Holds and guides the sliding block that tensions a rubber track on a washing robot. Wet, gritty surroundings; 400 needed yearly.

Datum: the idler's axis as fitted, on the flat side plate; x points toward the drive, z outward.
- Sliding block: x −46 to 22, 50 high, 12 thick, its corners rounded to 6.5, flat against the side plate. It travels 4 mm outward to tighten and 16 mm inward for fitting the belt.
- Axle: 36 mm across, stands out of the block.
- Tension screw: M6, head 10 across and 6 high, along x at z = 6, threaded into the block's outer end. It must push as well as pull, and be turned from outside.
- Pulley: its inner face is at z = 18.5.
- Load: 1,100 N toward the drive, at z = 56, and with it about 440 N downward, because the belt's lower run slopes down at 44°.

The belt pulls 50 mm outside the block's middle, so besides sliding, the block wants to tip: 1,100 N × 50 mm = 55 N m. Over its 68 mm length that is a pair of forces of about 0.8 kN. The side plate takes one, and this guide must take the other. The 440 N downward rests on the pocket's lower wall. Its 440 N × 50 mm = 22 N m only shifts the pair about 14 mm above and below the block's middle, well within its 50 mm height.

So I mill a pocket from the back of a 16 mm flat bar of 6061. It is 12.2 mm deep and 50.2 mm high, which leaves a 3.8 mm lip over the block. A 38 mm slot in the lip passes the axle through all 20 mm of travel.

The screw's head sits in its own 6.3 mm pocket behind a 12 mm wall. It is captive, so it drives the block both ways, and a key reaches it through a 6.6 mm slot. Four M5 screws hold the guide. Their heads are sunk 7 mm, because the pulley turns only 2.5 mm away.

CAD program (CadQuery, mm):

```python
"""Idler guide."""

import cadquery as cq

CLEAR = {3: 3.4, 4: 4.5, 5: 5.5, 6: 6.6, 8: 9, 10: 11}  # clearance holes
CBORE_D = 10
TAKE_UP = (-16, 4)
SLIDER, SLIDER_H, SLIDER_T, SLIDER_PLAY = (-46, 22), 50, 12, 0.1
POCKET = (SLIDER[0] - TAKE_UP[1], SLIDER[1] - TAKE_UP[0])
GUIDE, GUIDE_H, GUIDE_T, GUIDE_R, GUIDE_CBORE = (-72, 46), 82, 16, 5.5, 7
TENSION_AT, HEAD_ROOM = -62, (6.3, 18, 11.5)  # the tension screw's head lies captive in the guide
GUIDE_SCREWS = [(x, y) for x in (-53, 33) for y in (-33, 33)]
AXLE_SLOT = 38


def rounded_block(x0, x1, height, thickness):
    """A block on the XY plane with its upright edges rounded."""
    return (
        cq.Workplane("XY")
        .moveTo((x0 + x1) / 2, 0)
        .rect(x1 - x0, height)
        .extrude(thickness)
        .edges("|Z")
        .fillet(GUIDE_R)
    )


pocket = rounded_block(*POCKET, SLIDER_H + 2 * SLIDER_PLAY, SLIDER_T + 2 * SLIDER_PLAY)

guide = (
    rounded_block(*GUIDE, GUIDE_H, GUIDE_T)
    # For the slider, the axle and the tension screw's head.
    .cut(pocket)
    .moveTo(-sum(TAKE_UP) / 2, 0)
    .slot2D(TAKE_UP[1] - TAKE_UP[0] + AXLE_SLOT, AXLE_SLOT)
    .cutBlind(GUIDE_T)
    .moveTo(TENSION_AT - HEAD_ROOM[0] / 2, 0)
    .slot2D(HEAD_ROOM[1], HEAD_ROOM[0], 90)
    .cutBlind(HEAD_ROOM[2])
    .moveTo((GUIDE[0] + POCKET[0]) / 2, 0)
    .rect(POCKET[0] - GUIDE[0], CLEAR[6])
    .cutBlind((SLIDER_T + CLEAR[6]) / 2)
    .copyWorkplane(cq.Workplane("XY", origin=(0, 0, GUIDE_T)))
    .pushPoints(GUIDE_SCREWS)
    .cboreHole(CLEAR[5], CBORE_D, GUIDE_CBORE)
)

result = guide
```
